A scanning sensor stands on top of a cleaning robot, and this part covers its base and plug while leaving its window free. Zero is the flat roof it stands on, at the sensor's axis. The roof runs from 54 mm ahead to 156 behind, widening from 188 to 281 mm; its front corners have a 36 mm radius in plan, and its edges are rounded with a 6 mm radius. The sensor has a 65 mm square body up to 39 high, then a neck 46 across; its window starts at 48 and must see all round. Two posts for screws from below will be bonded inside, 50 and 115 behind the axis. It meets cleaning sprays and the odd knock, and it is the highest surface people see. Volume is 200 a year.

This is a light cover, open below and wanted 200 times a year, so I vacuum form it from 3 mm ABS over a simple mould. The foot is trimmed and the sensor's opening cut with a hole saw.

The crown is 46 mm high, 2 below the sensor's window, and its inside at 43 clears the square body. It is domed across with a 420 mm radius, so spray runs off to the sides and the outer parts fall away from the sensor's view. The 50 mm hole leaves 2 mm round the neck.

The walls lean in 15°, which lets the part leave the mould easily and limits thinning. In plan it follows the roof, 4.5 mm inside its front and side edges. The rounding takes up about 4 mm there, so the foot stands on flat roof. Outer edges have a 6 mm radius like the roof's, for the form and for knocks.

The part in build123d (millimetres):

```python
"""Cap, in the robot's coordinates: x runs rearward and z up, and the brief's zero is at x = 775, y = 0, z = 1043.
The turret is the housing whose roof the cap stands on."""

import math
from build123d import *

def cos(degrees):
    return math.cos(math.radians(degrees))


def tan(degrees):
    return math.tan(math.radians(degrees))


TURRET_T, TURRET_EDGE = 3, 6  # its wall, and the radius of its edges
TURRET_FRONT, TURRET_REAR, TURRET_REAR_W = 682, 1108, 440
TURRET_SPREAD, TURRET_LEAN, TURRET_R = 12.5, 22, 75  # its sides in plan and upright; front corners
TURRET_KNEE = 946
TURRET_TOP = 1043
CAP_REAR, CAP_TOP, CAP_DOME_R, CAP_STEP, CAP_LEAN = 926, 1090, 420, 4.5, 15
LIDAR_X = 775
LIDAR_HOLE = 50


def outline(*corners):
    """A face through corners (x, y) or (x, y, radius)."""
    with BuildSketch(mode=Mode.PRIVATE) as shape:
        Polygon(*[c[:2] for c in corners], align=None)
        for x, y, *radius in corners:
            if radius and radius[0]:
                fillet(shape.vertices().sort_by_distance((x, y, 0))[0], radius[0])
    face = shape.sketch.face()
    return face if face.normal_at().Z > 0 else -face


def turret_plan(inset=0, rear=TURRET_REAR, rear_r=0):
    """The turret's foot seen from above, drawn in at the front and the sides."""
    half = lambda x: TURRET_REAR_W / 2 - (TURRET_REAR - x) * tan(TURRET_SPREAD) - inset / cos(TURRET_SPREAD)
    front = TURRET_FRONT + inset
    return outline((front, -half(front), TURRET_R - inset), (rear, -half(rear), rear_r), (rear, half(rear), rear_r), (front, half(front), TURRET_R - inset))


def corners_of(solid):
    """Its edges above the foot at which two faces meet at 35 degrees or more."""
    foot, found = solid.bounding_box().min.Z + 1, {}
    for face in solid.faces():
        for edge in face.edges():
            found.setdefault(edge, []).append(face.normal_at(edge.position_at(0.5)))
    return [edge for edge, normals in found.items() if edge.position_at(0.5).Z > foot and normals[0].get_angle(normals[-1]) >= 35]


def cap_body(wall=0):
    """The cap as a solid; with wall, the room inside it."""
    with BuildPart(mode=Mode.PRIVATE) as body:
        for z in (TURRET_TOP - 10, CAP_TOP):
            with BuildSketch(Plane.XY.offset(z)):
                inset = wall / cos(CAP_LEAN) + (z - TURRET_TOP) * tan(CAP_LEAN)
                add(turret_plan(CAP_STEP + (TURRET_TOP - TURRET_KNEE) * tan(TURRET_LEAN) + inset, CAP_REAR - inset, 25 - inset))
        loft(ruled=True)
        with Locations((TURRET_FRONT, 0, CAP_TOP - CAP_DOME_R - 1)):
            Cylinder(CAP_DOME_R - wall, 2 * TURRET_REAR_W, rotation=(0, 90, 0), mode=Mode.INTERSECT)
        fillet(corners_of(body.part), TURRET_EDGE - wall)
    return body.part


with BuildPart() as cap:
    add(cap_body())
    add(cap_body(TURRET_T), mode=Mode.SUBTRACT)
    split(bisect_by=Plane.XY.offset(TURRET_TOP))
    with Locations((LIDAR_X, 0, CAP_TOP)):
        Cylinder(LIDAR_HOLE / 2, 30, mode=Mode.SUBTRACT)

result = cap.part
```
